Two supports run across the hull of a small tracked carrier and hold its control box, which weighs less than 5 kg. Each fits between two lower rails that stand 691.2 mm apart on the floor and are 38.1 mm high; its top must be level with theirs. Measured from the hull's middle line, the box is held by M5 screws at 105 mm to each side, and the floor has 8 mm openings at 325 mm to each side. One support also carries the edge of a switchgear plate, from 202 to 342 mm left of the middle. The other lies in line with a pair of wheel pivots, which can bend it with 144 N·m. Rain and wash water get in. The yearly need is 100.

Bending from the wheel pivots is the real load; the box weighs next to nothing. A 38.1 mm square tube with a 2.1 mm wall has a section modulus of about 3,300 mm³, so 144 N·m gives 44 MPa, and about 50 MPa beside the 8 mm holes. That suits plain S235, sawn to 691.2 mm and welded in. The tube's height brings its top level with the rails.

A 2.1 mm wall holds fewer than three turns of an M5 thread. The upper wall therefore has two 7 mm holes, 105 mm from the middle, for blind rivet nuts. They are countersunk to 8 mm, so that the nuts' heads sink in and the box lies flat. Water that finds its way inside leaves through an 8 mm hole in the lower wall near each end, right over the floor's openings.

The model, in CadQuery:

```python
"""Box bearer."""

import cadquery as cq

HULL_W = 760
WALL_T = 2.66
BOTTOM_RAIL_W = 31.75
CROSS = 38.1
TUBE_WALL = 2.1
TUBE_R = 3
RIVET_NUT_D = 7
RIVET_NUT_HEAD = 8
WALL_OUT = HULL_W / 2
WALL_IN = WALL_OUT - WALL_T
BOTTOM_SPAN = 2 * (WALL_IN - BOTTOM_RAIL_W)
DRAIN_D = 8
TUBE_DRAIN_Y = 325  # each cross tube drains through the floor at both ends
BASE_SCREW = (68, 105)


def tube(w, h, wall, length):
    bore = (
        cq.Workplane("XY")
        .box(length, w - 2 * wall, h - 2 * wall)
        .edges("|X")
        .fillet(TUBE_R - wall)
    )
    return cq.Workplane("XY").box(length, w, h).edges("|X").fillet(TUBE_R).cut(bore)


def drilled_tube(size, length, holes, drains):
    """A square tube along X with holes for rivet nuts in its upper wall, and drains in its lower."""
    return (
        tube(size, size, TUBE_WALL, length)
        .copyWorkplane(cq.Workplane("XY", origin=(0, 0, size / 2)))
        .pushPoints([(x, 0) for x in holes])
        .cskHole(RIVET_NUT_D, RIVET_NUT_HEAD, 90, depth=size / 2)
        .copyWorkplane(cq.Workplane("XY"))
        .pushPoints([(x, 0) for x in drains])
        .circle(DRAIN_D / 2)
        .cutBlind(-size)
    )


def make_box_bearer():
    """A cross member under the control box."""
    return drilled_tube(CROSS, BOTTOM_SPAN, (-BASE_SCREW[1], BASE_SCREW[1]), (-TUBE_DRAIN_Y, TUBE_DRAIN_Y))


result = make_box_bearer()
```
